- Stiffens the corner between two circuit boards in the sensor head of a toy robot, so that knocks do not bend the fine connector pins between them.
- Datum: top of the horizontal board (z 0), back of the upright board (y 0), the bracket's own middle (x 0).
- Horizontal board: rests on a post at y 7.8; an M3 pan-head screw, head 5.6 diameter, clamps it there.
- Upright board: 1.6 thick, with plated holes where needed. Another board lies flat on its front.
- Keep clear of the connector, 5.9 to one side, and of solder joints 10 above the lower board.
- Load: 16 N, pushing the upright board backward 32 above the lower one.
- 6,000 a year, no press dies.

The upright board has no room for screws, but it can take solder. That suggests brass, tinned, cut by laser from 1 mm sheet and formed into a channel over a mandrel.

The channel is 10 wide, which passes the connector with 0.9 to spare. Its flat floor of 6.4 takes the 5.6 screw head between the bends, so the screw that holds the board clamps the bracket too. The walls are 8 high at the upright board, below the solder joints, and slope to 5 at the rear.

Each wall ends in two square pins, 3 and 7 up, that stand in plated holes. They are 1.4 long in a 1.6 board, so the board in front still lies flat. A knock turns the upright board about the walls' top edge: 16 x 24 / 5 = 77 N, or 38 N on each lower pin. Over 5.6 mm² of solder that is 7 MPa.

The part in CadQuery (millimetres):

```python
"""Head bracket."""

import cadquery as cq

SIDES = (-1, 1)  # right, left
PCB = 1.6
HEAD_POSTS = [(side * 11, -13) for side in SIDES]
FACE_Y = -22.4
BRACKET_T, BRACKET_W, BRACKET_L, BRACKET_BEND = 1, 10, 11.3, 0.8  # two such channels behind the upright board take knocks off the connector's pins
BRACKET_H, BRACKET_HEEL_H = 8, 5  # the walls at the board and at the rear
BRACKET_HOLE, BRACKET_HOLE_Y = 3.4, HEAD_POSTS[0][1] - FACE_Y - PCB
BRACKET_PIN_Z = (3, 7)
BRACKET_PIN_L = 1.4
BRACKET_OUTER_R = BRACKET_BEND + BRACKET_T


def bracket_blank():
    """The bracket's side outline across its whole width, in y and z; the upright board's back is y = 0."""
    blank = (
        cq.Workplane("YZ")
        .polyline([(0, 0), (BRACKET_L, 0), (BRACKET_L, BRACKET_HEEL_H), (BRACKET_L - (BRACKET_H - BRACKET_HEEL_H), BRACKET_H), (0, BRACKET_H)])
        .close()
        .extrude(BRACKET_W / 2, both=True)
    )
    pins = (
        cq.Workplane("YZ")
        .pushPoints([(0, z) for z in BRACKET_PIN_Z])
        .rect(2 * BRACKET_PIN_L, BRACKET_T)
        .extrude(BRACKET_W / 2, both=True)
    )
    return blank.union(pins).faces("<Y").edges("|X").chamfer(0.3)


channel = (
    cq.Workplane("XY", origin=(0, 0, BRACKET_T))
    .box(BRACKET_W - 2 * BRACKET_T, 4 * BRACKET_L, BRACKET_H, centered=(True, True, False))
    .faces("<Z")
    .edges("|Y")
    .fillet(BRACKET_BEND)
)
bracket = (
    bracket_blank()
    .faces("<Z")
    .edges("|Y")
    .fillet(BRACKET_OUTER_R)
    .cut(channel)
    .faces("<Z")
    .workplane(origin=(0, BRACKET_HOLE_Y, 0))
    .hole(BRACKET_HOLE)
)

result = bracket
```
